Two folding blades have to be held on top of a drone's motor. Heights are from the motor's top face, with x along the spread blades.

- Motor: 48 mm boss with a 9.94 mm pilot, 5 mm high. Four M4 threads on a 38 mm circle at 60°, 120°, 240° and 300°, for cap screws with 7 mm heads.
- Blades: pivots at x = ±26. Each root is 24 mm wide, and with its washers and spring it stacks 12.6 mm high. It turns on a steel bush, also 12.6 mm long, which stands round the pivot screw and takes the nut's clamping.
- Pivot screws: 8 mm shoulders, 25 mm long, put in from below. Heads are 13 mm across and 5.5 mm high.
- A flat cap plate lies over both blade roots and is held by the same two screws.
- At 3,300 rpm: 364 N of lift and 17.3 N m. Each blade pulls outward with about 2.6 kN and bends its root with about 62 N m.
- Rain and ash. 320 a year.

The blades' pull and bending act on a small piece that must stay light, so it is milled from 7075-T6 bar, on both sides.

A 48 mm flange, 6 mm thick, matches the boss. Across it runs a bar 24 mm wide, up to 15 mm high, which carries the blades. The screw heads beside the bar clear it by about 1 mm. A 24 mm square block rises another 12.6 mm, the height of the blade stack, so the cap rests on block and pivots alike. Yoke and cap then share each blade's load. The weakest section is at a pivot, where the bar is 9 mm thick and cut by the screw's hole and recess. If the cap took no bending, it would see 62 N m / 186 mm³ = 333 MPa. That is below yield, near 500 MPa, but high for a vibrating part, so yoke and cap need a fatigue test together.

Pivot holes are reamed to 8 mm. Below them, 14 mm recesses 7 mm deep sink the screw heads 1.5 mm clear of the motor. The 10 mm bore centres the yoke on the pilot, with a 0.5 mm lead-in.

The model, in build123d:

```python
"""Propeller yoke."""

import math
from build123d import *

LOW = (Align.CENTER, Align.CENTER, Align.MIN)
CUT = Mode.SUBTRACT
SIDES = (1, -1)
CLEAR = {3: 3.4, 4: 4.5, 5: 5.5, 6: 6.6}  # clearance holes, ISO 273 medium
BREAK = 0.5  # lead-in chamfer at the foot of the pilot bore
PILOT_D = 10
YOKE_D, YOKE_FLANGE, YOKE_W, YOKE_BAR, YOKE_BLOCK = 48, 6, 24, 15, 24
YOKE_PCD, YOKE_SCREW_ANGLES = 38, (60, 120, 240, 300)
BOLT_X = 26
LUG_T = 10
WASHER_T = 1
BOLT_D = 8
BOLT_SEAT = 7
BOLT_RELIEF = 14
WAVE_GAP = 0.6
PIVOT_L = LUG_T + 2 * WASHER_T + WAVE_GAP
YOKE_H = YOKE_BAR + PIVOT_L


def sin(degrees):
    return math.sin(math.radians(degrees))


def cos(degrees):
    return math.cos(math.radians(degrees))


def polar(radius, degrees, across=0):
    return (radius * cos(degrees) - across * sin(degrees), radius * sin(degrees) + across * cos(degrees))


YOKE_SCREWS = [polar(YOKE_PCD / 2, a) for a in YOKE_SCREW_ANGLES]


def bore(points, d, z0, z1):
    """Upright round holes from z0 to z1, in the part that is being built."""
    with Locations(*[(x, y, z0) for x, y in points]):
        Cylinder(d / 2, z1 - z0, align=LOW, mode=CUT)


with BuildPart() as yoke:
    Cylinder(YOKE_D / 2, YOKE_FLANGE, align=LOW)
    with BuildSketch(Plane.XY.offset(YOKE_FLANGE)):
        SlotCenterToCenter(2 * BOLT_X, YOKE_W)
    extrude(amount=YOKE_BAR - YOKE_FLANGE)
    with BuildSketch(Plane.XY.offset(YOKE_BAR)):
        RectangleRounded(YOKE_BLOCK, YOKE_W, 3)
    extrude(amount=YOKE_H - YOKE_BAR)
    bore([(0, 0)], PILOT_D, 0, YOKE_H)
    chamfer(yoke.edges().group_by(Axis.Z)[0].sort_by(SortBy.LENGTH)[0], BREAK)
    bore(YOKE_SCREWS, CLEAR[4], 0, YOKE_FLANGE)
    bore([(BOLT_X * s, 0) for s in SIDES], BOLT_D, BOLT_SEAT, YOKE_BAR)
    bore([(BOLT_X * s, 0) for s in SIDES], BOLT_RELIEF, 0, BOLT_SEAT)

result = yoke.part
```
